- Job: the carrying handle of a pool robot. It folds flat round the top panel and stands up for lifting.
- Datum: middle of the pivot axis; x along the axis, y toward the grip, handle flat.
- The panel between the legs is 104.6 mm wide and reaches y = 72, with 40 mm corners. Its crown stands 18.5 mm above the axis.
- The recess in the shell is 128.8 mm wide, with its floor 4.75 mm below the axis.
- Bearings: half-round cradles of 9.5 mm bore at x = ±47.2, 2.8 mm wide, open upward. The panel's keepers close them from above at x = ±43.3. Nothing may reach inside x = ±40.
- Swing: flat to 92.5 degrees.
- Load: 200 N pull at the grip, along the legs.
- Four wet fingers must fit under the raised grip.
- Chlorinated water and sun.
- 50,000 a year.

The recess and the panel leave room for a U 127 mm wide with legs of 10.3 mm, 0.9 mm clear of the panel. I mould it in PP, which stands pool water, with the pins in one piece and the parting through their axis. Plain PP turns brittle in the sun and the handle could then break under load, so the grade must be UV-stabilised.

The grip's inner edge lies 76 mm from the pivot, so 57 mm stays free above the panel's crown for fingers. The grip is 16 mm wide and 9.5 thick, cored from below to a 3.2 mm top and 3.8 mm sides so that it doesn't sink, with 2 mm ribs across. Taken as a simple beam between the legs, 200 x 117/4 = 5,850 N mm on 366 mm³ gives 16 MPa, about half of PP's yield.

The pins are 9.2 mm across. If a keeper alone takes 100 N, 9.9 mm from the leg, the pin sees 13 MPa. A 2.2 mm slot from below thins it for moulding. Shallow slanted grooves on top give a wet hand some hold.

The part in build123d (millimetres):

```python
"""Handle. Lying flat, with its pivot on the x axis."""

from math import radians, tan
from build123d import *

DRAFT = 1
SIDES = (1, -1)
CUT, COMMON = Mode.SUBTRACT, Mode.INTERSECT
PANEL_W = 104.6
PANEL_R = 40
HANDLE_W, HANDLE_REACH, HANDLE_R, HANDLE_T, HANDLE_GAP, GRIP_W = 127, 92, 48, 9.5, 0.9, 16
GROOVE_PITCH, GROOVE_ANGLE, GROOVE_W, GROOVE_DEPTH, GROOVE_BORDER = 5, -48, 0.7, 0.35, 1.7
HANDLE_PIN_D = 9.2
HANDLE_PIN_X = 41
HANDLE_WALL = 3.8


def slope(angle):
    return tan(radians(angle))


def peg(d, z0, z1, draft=DRAFT):
    """A round boss or hole, d across at z0, that narrows toward z1 (or widens, with a negative draft)."""
    far = d - 2 * abs(z1 - z0) * slope(draft)
    base = Plane((0, 0, z0), x_dir=(1, 0, 0), z_dir=(0, 0, z1 - z0))
    return Solid.make_cone(d / 2, far / 2, abs(z1 - z0), base) if draft else Solid.make_cylinder(d / 2, abs(z1 - z0), base)


def slab(width, length, radius, z0, z1, draft=DRAFT):
    """A block with round corners that has its size at z0 and narrows toward z1 (or widens, with a negative draft)."""
    if draft < 0:
        grow = abs(z1 - z0) * slope(-draft)
        return slab(width + 2 * grow, length + 2 * grow, radius and radius + grow, z1, z0, -draft)
    with BuildPart() as block:
        with BuildSketch(Plane((0, 0, z0), x_dir=(1, 0, 0), z_dir=(0, 0, z1 - z0))):
            RectangleRounded(width, length, radius) if radius else Rectangle(width, length)
        extrude(amount=abs(z1 - z0), taper=draft)
    return block.part


def brick(x0, x1, y0, y1, z0, z1):
    return Solid.make_box(x1 - x0, y1 - y0, z1 - z0, Plane((x0, y0, z0)))


def handle_plan(inset, start):
    """The handle's U, drawn in by inset all round, from y = start on."""
    with BuildSketch() as plan:
        RectangleRounded(HANDLE_W - 2 * inset, 2 * (HANDLE_REACH - inset), HANDLE_R - inset)
        RectangleRounded(PANEL_W + 2 * (HANDLE_GAP + inset), 2 * (HANDLE_REACH - GRIP_W + inset), PANEL_R + HANDLE_GAP + inset, mode=CUT)
        with Locations((0, start)):
            Rectangle(200, 200, align=(Align.CENTER, Align.MIN), mode=COMMON)
    return plan.sketch


half, leg = HANDLE_T / 2, (HANDLE_W - PANEL_W) / 2 - HANDLE_GAP
with BuildSketch() as grooves:
    with Locations(Pos(0, HANDLE_R) * Rot(0, 0, GROOVE_ANGLE)):
        with GridLocations(0, GROOVE_PITCH, 1, 33):
            Rectangle(220, GROOVE_W)
    add(handle_plan(GROOVE_BORDER + GROOVE_W / 2, 3 + GROOVE_W / 2), mode=COMMON)
    add(handle_plan(GROOVE_BORDER, 3) - handle_plan(GROOVE_BORDER + GROOVE_W, 3 + GROOVE_W))
with BuildPart() as handle:
    extrude(handle_plan(0, -half), amount=half, both=True, taper=DRAFT)
    for s in SIDES:
        with Locations((s * (HANDLE_W - leg) / 2, 0, 0)):
            add(brick(-leg, leg, -half - 1, 0, -half - 1, half + 1) - Rot(0, 90, 0) * peg(HANDLE_T - 0.2, -leg, leg, 0), mode=CUT)
        with BuildSketch(Plane.YZ.offset(s * HANDLE_PIN_X)):
            Circle(HANDLE_PIN_D / 2)
        extrude(amount=s * (PANEL_W / 2 + 3 - HANDLE_PIN_X))
    extrude(Pos(0, 0, half - GROOVE_DEPTH) * grooves.sketch, amount=1, dir=(0, 0, 1), mode=CUT)
    # Ribbed underside
    with BuildSketch(Plane.XY.offset(-half)) as cells:
        add(handle_plan(HANDLE_WALL, 4))
        with Locations((0, HANDLE_REACH - HANDLE_R - 17)):
            with PolarLocations(0, 5, 30, 120, endpoint=True):
                Rectangle(100, 2, align=(Align.MIN, Align.CENTER), mode=CUT)
    extrude(amount=HANDLE_T - 3.2, taper=DRAFT, mode=CUT)
    with Locations([(s * (HANDLE_W - leg) / 2, 0) for s in SIDES]):
        add(slab(leg - 2 * HANDLE_WALL, 3, 0, -half, half - 3), mode=CUT)
    with Locations([(s * (HANDLE_PIN_X + PANEL_W / 2 + 3.4) / 2, 0) for s in SIDES]):
        add(slab(PANEL_W / 2 - HANDLE_PIN_X - 1, 2.2, 0, -half, 1.1), mode=CUT)

result = handle.part
```
